Grease from a strain wave gear must not reach the motor and brake behind it. Design the wall between them, which also holds a bought shaft seal, 32 x 42 x 4.

z = 0 is the gear's back face, positive into the gear. The gear housing has a recess there, 79 mm in diameter and 1.5 mm deep. Through the middle runs a 32 mm hub at 3,000 rpm, from z = -4.5 forward. Turning gear parts begin at z = 2. On the motor side the winding, 65.6 mm inside, begins at z = -1, and the spinning rotor at z = -4.5. There is no pressure. Each robot arm has two of these; that makes 600 a year.

Between gear and rotor there are only 6.5 mm, and the seal alone takes 4. A flat plate thick enough to hold it would hit the winding, so the plate is a thin disc with a cup in the middle that dips back inside the winding.

The disc is 1.5 mm thick and 78.95 mm in diameter. It fills the recess, is bonded in, and ends 0.5 mm short of the turning gear parts. The cup is 46 mm outside with a 42 mm bore, so a 2 mm wall backs the pressed-in seal. Its bottom is 0.8 mm thick and stops 1.2 mm in front of the rotor. The 34 mm hole in it clears the hub by 1 mm all round.

It is turned from 6061, as every surface is round. The seal's lip rubs at π × 0.032 × 50 = 5 m/s, so it must run in the grease.

The part in CadQuery (millimetres):

```python
"""Seal plate 25. Bonded into the gear's back, it carries the input seal and keeps the grease from motor and brake.
The gear's back face, the brief's z = 0, lies at z = -21 here; +z points into the gear in both."""

import cadquery as cq

BOND = 0.05
SEAL_BORE, SEAL_D, SEAL_W = 32, 42, 4  # Large input seal
SEAL_PLATE_T = 1.5

gear_back = -21
stator = 85

d, top = stator - 6 - BOND, gear_back + SEAL_PLATE_T
seat = top - SEAL_W
bottom = seat - 0.8

plate = (
    cq.Workplane("XY", origin=(0, 0, bottom))
    .circle((SEAL_D + 4) / 2)
    .extrude(gear_back - bottom)
    .faces(">Z")
    .workplane()
    .circle(d / 2)
    .extrude(SEAL_PLATE_T)
    .faces(">Z")
    .workplane()
    .cboreHole(SEAL_BORE + 2, SEAL_D, SEAL_W)
    .faces(">Z")
    .edges()
    .chamfer(0.3)
)

result = plate
```
